Two axes of a router need an end stop on their moving side. One part should serve both.

It hangs from a flat aluminium plate, 25.4 mm thick, and runs between two rubber buffers, one at each end of travel. The buffers are 40 mm in diameter. Measured from the plate, their axis is 28 mm away on one machine axis and 37 mm on the other. The fixed wall opposite is 56 mm away on the first, 65 mm on the second. An M12 inductive switch screwed through that wall looks at the part's end and must see it at a 2 mm gap; the switch can be screwed in or out. On the first axis the part also passes over a cable chain's bracket, whose screw head stands 11 mm up from the wall. In an overrun the part meets a buffer with up to 90 J. Wood dust is everywhere. Two per machine, 500 a year.

The inductive switch asks for steel, and the buffers ask for a broad flat face. A plain sawn S235 block gives both.

It stands 41.3 mm out from the plate, past the buffer's axis in both places, and still leaves 14 mm to the nearer wall, which is 3 mm over the screw head there. On the second axis it covers the buffer only to 4 mm beyond its centre, which I accept in order to keep one part. It is 60.3 mm wide, 10 mm more than the buffer on each side.

Along the travel it is 30 mm long, which gives it a foot against tipping when it is hit. Two blind M6 threads, 36 mm apart, take screws through the plate, so no screw head lies in front of the switch.

Stock bar, two saw cuts and a drilling jig are all it needs. Blackening is enough indoors.

The part in CadQuery (millimetres):

```python
"""Striker."""

import math
import cadquery as cq

INCH = 25.4
METRIC = {3: (0.5, 3.4, 5.5, 6.5, 2.5), 4: (0.7, 4.5, 7, 8, 3), 5: (0.8, 5.5, 8.5, 10, 4), 6: (1, 6.6, 10, 11, 5), 8: (1.25, 9, 13, 15, 6), 10: (1.5, 11, 16, 18, 8)}
STRIKER_L, STRIKER_H = 30, 1.625 * INCH
STRIKER_SCREWS = [(-18, 0, INCH - 7), (18, 0, INCH - 7)]


def tap_blind(body, places, d, depth):
    """Blind threads so deep, with the tap drill's run-on and point."""
    pitch = METRIC[d][0]
    core, floor = round(d - pitch + 0.01, 1) / 2, depth + 2 * pitch
    hole = (
        cq.Workplane("XZ")
        .polyline([(0, 0), (d / 2, 0), (d / 2, -depth), (core, -depth), (core, -floor), (0, -floor - core / math.tan(math.radians(59)))])
        .close()
        .revolve(360, (0, 0, 0), (0, 1, 0))
    )
    for place in places:
        body = body.cut(hole.translate(place))
    return body


def blind(body, places, d, length):
    """Blind threads that pass the screws' tips by two pitches."""
    return tap_blind(body, places, d, length + 2 * METRIC[d][0])


def make_striker():
    body = cq.Workplane("XY", origin=(0, 0, -STRIKER_H)).box(2.375 * INCH, STRIKER_L, STRIKER_H, centered=(True, True, False))
    return blind(body, STRIKER_SCREWS, 6, 30)


result = make_striker()
```
